At the far end of a robot's forearm, the wrist's gearmotor is held between two plates. This is the plate on the output side. Its twin already sets the gearmotor's position.

Measured from the wrist's axis, x towards the hand:

- gearbox with M3 threads at x = 9 and -24, y = ±9, and a 6 mm shaft on the axis;
- four posts with M3 studs, 5 mm long, at x = -60 and -74, y = ±14, on the outer face;
- a hub flange, 24 mm across, turns on the axis 3 mm above the outer face;
- a stick-on cable mount, 15 x 15 mm, needs flat space on the centre line between gearbox screws and posts.

The two plates share 5.5 N m of bending in their plane. Dry rooms. 5 a year.

Strength hardly matters: half of 5.5 N m on a 3 x 40 mm strip, less the post holes, is under 5 MPa. The studs set the thickness. They screw into the plate itself, and 3 mm gives an M3 thread six turns. So it is 3 mm 5052, laser-cut to 103 x 40 mm, with four holes tapped.

The twin plate locates the gearmotor, so a second close fit here would only fight it. The gearbox holes are therefore 3.4 mm clearance, and the shaft passes through an 8 mm hole.

The hub's flange sweeps over the front gearbox screws. M3 button heads are 1.65 mm high, which leaves 1.35 mm under it, so no countersinks are needed. Between the rear gearbox holes and the posts the plate is plain for 36 mm from centre to centre, enough for the cable mount.

CAD program (CadQuery, mm):

```python
"""Tall fore plate. x = 0 is the elbow's axis; the wrist's axis is at x = 154. The outer face is z = 3."""

import cadquery as cq

SHEET = 3  # decks, brackets, link plates and clear panels
CLEAR = {3: 3.4, 4: 4.5, 5: 5.5}  # clearance holes, by thread
shaft = 6
screw = 3
motor_holes = [(x, y) for x in (9, -24) for y in (-9, 9)]  # type 4632
length = 154
splice_x = (80, 94)
splice_y = 14
plate_w = 40
nose = 22
SPLICE_EDGE = 7
corner = 1.5

x0, x1 = splice_x[0] - SPLICE_EDGE, length + nose
splice = [(x, s * splice_y) for x in splice_x for s in (-1, 1)]

result = (
    cq.Workplane("XY")
    .moveTo((x0 + x1) / 2, 0)
    .rect(x1 - x0, plate_w)
    .extrude(SHEET)
    .edges("|Z")
    .fillet(corner)
    .faces(">Z")
    .workplane(origin=(0, 0, 0))
    .pushPoints(splice)
    .hole(3)
    .faces(">Z")
    .workplane(origin=(length, 0, 0))
    .pushPoints(motor_holes)
    .hole(CLEAR[screw])
    .faces(">Z")
    .workplane(origin=(length, 0, 0))
    .hole(shaft + 2)
)
```
